- Holds a truck's plastic skirt to the bumper's floor plate, and keeps the lower edge of the removable cover above it from swinging out. One at each front corner.
- Datum: top of the floor plate, and the inner face of the skirt's flat corner; x outward.
- Floor plate: 6 mm steel with an M6 thread at x = -26.
- Skirt: ABS, 4 mm thick, upright and flat from z = 194 to 243; lower down it bulges outward.
- Cover: its lower edge is at z = 244. A hook inside it, 20 mm wide, drops from above behind the stay, with its front face at x = -5 and its throat at z = 265.
- The cover lifts off upward for service, and pulls outward with about 30 N per corner.
- Needed: 240 a year.

One part has to reach the floor plate, the skirt and the cover's hook. An angle of 4 mm S235, 40 mm wide, does all three with one bend. It is laser-cut, folded and zinc plated.

The foot is 40 mm long with a 6.6 mm hole for the M6 screw, 26 mm in, where a key reaches it from above. The upright leg lies against the skirt's flat band and is bonded there, so no screw heads show outside.

The leg rises to z = 262. That leaves a tongue 18 mm above the cover's lower edge and 3 mm under the hook's throat. The hook drops behind it with 1 mm of play, and lifts off without tools.

Standing alone, the leg would give 30 x 258³ / (3 x 210,000 x 213) = 3.8 mm under the cover's pull, at 73 MPa. The bonded skirt ties it to the shell near its top and takes up most of that.

The model, in CadQuery:

```python
"""Skirt stay. Bonded inside the skirt; the cover hooks over its tongue"""

import cadquery as cq

PANEL_T = 4
PAN_Z = 40
COVER_Z = 284
CLEAR = {3: 3.4, 4: 4.5, 5: 5.5, 6: 6.6, 8: 9, 10: 11, 12: 13.5, 16: 17.5}

SKIRT_STAY_SCREW = -26
TONGUE = 18

t = PANEL_T
top = COVER_Z - PAN_Z + TONGUE

# The section of a bent sheet, with inner radius t and outer radius 2 * t
stay = (
    cq.Workplane("XZ")
    .moveTo(-40, 0)
    .lineTo(-2 * t, 0)
    .tangentArcPoint((0, 2 * t), relative=False)
    .lineTo(0, top)
    .lineTo(-t, top)
    .lineTo(-t, 2 * t)
    .tangentArcPoint((-2 * t, t), relative=False)
    .lineTo(-40, t)
    .close()
    .extrude(20, both=True)
)

screw_hole = (
    cq.Workplane("XY")
    .center(SKIRT_STAY_SCREW, 0)
    .circle(CLEAR[6] / 2)
    .extrude(t)
)

result = stay.cut(screw_hole)
```
